A robot gripper carries bags that could slide out lengthwise when it brakes. An air cylinder pushes a steel plate down on the bag, and this part is the plate's face.

- The plate is 220 x 300 mm with 25 mm corner radii. Take its middle as datum.
- Four M6 button-head screws stand out 3.3 mm below it, at 30 mm across and 14 mm along either way. Their heads are 10.5 mm wide, must not touch the bag, and must stay reachable with a key.
- A light sensor looks down through a 40 mm hole in the plate, 40 mm across and 95 mm back.
- With the plate raised there is 16 mm between it and the thickest bag that the gripper can be set for.
- The force is up to 483 N.
- The bags are woven plastic, dusty and sometimes sharp at the seams.
- 40 a year, plus spares.

Grip on slippery woven cloth is the whole task, so I face the plate with natural rubber and glue it on. The pad takes the plate's full outline, so no steel edge meets the bag. At 483 N the pressure is under 0.01 N/mm², and a plain sheet without ribs will do.

Thickness follows from the screws. Their heads stand out 3.3 mm, and 6 mm of rubber leaves them 2.7 mm below the surface. It also leaves 10 mm over the thickest bag when the plate is up. Holes of 14 mm clear the 10.5 mm heads, so the plate can be unscrewed with its pad in place.

A 40 mm hole matches the plate's and keeps the sensor's view open. All of it is one flat outline, laser-cut from sheet. At this number a mould would not pay, and a worn pad is easily replaced.

The model, in FreeCAD:

```python
"""Press pad. Its grip keeps the bag from sliding out at the open ends."""

import FreeCAD as App
import Part
from FreeCAD import Vector


def grid(xs, ys):
    return [(x, y) for x in xs for y in ys]


def corners(dx, dy, x=0, y=0):
    return grid((x - dx / 2, x + dx / 2), (y - dy / 2, y + dy / 2))


PRESS_SCREWS = corners(60, 28)
PRESS_U = 220
PRESS_V = 300
PRESS_PAD_T = 6
BAG_SENSOR_AT = (40, -95)


def holes(points, diameter):
    """Round holes through the pad."""
    return [Part.makeCylinder(diameter / 2, PRESS_PAD_T, Vector(x, y, 0)) for x, y in points]


pad = Part.makeBox(PRESS_U, PRESS_V, PRESS_PAD_T, Vector(-PRESS_U / 2, -PRESS_V / 2, 0))
upright = [e for e in pad.Edges if abs(e.CenterOfMass.z - PRESS_PAD_T / 2) < 1e-6]
pad = pad.makeFillet(25, upright)
pad = pad.cut(holes(PRESS_SCREWS, 14) + holes([BAG_SENSOR_AT], 40))

result = pad
Part.show(result)
```
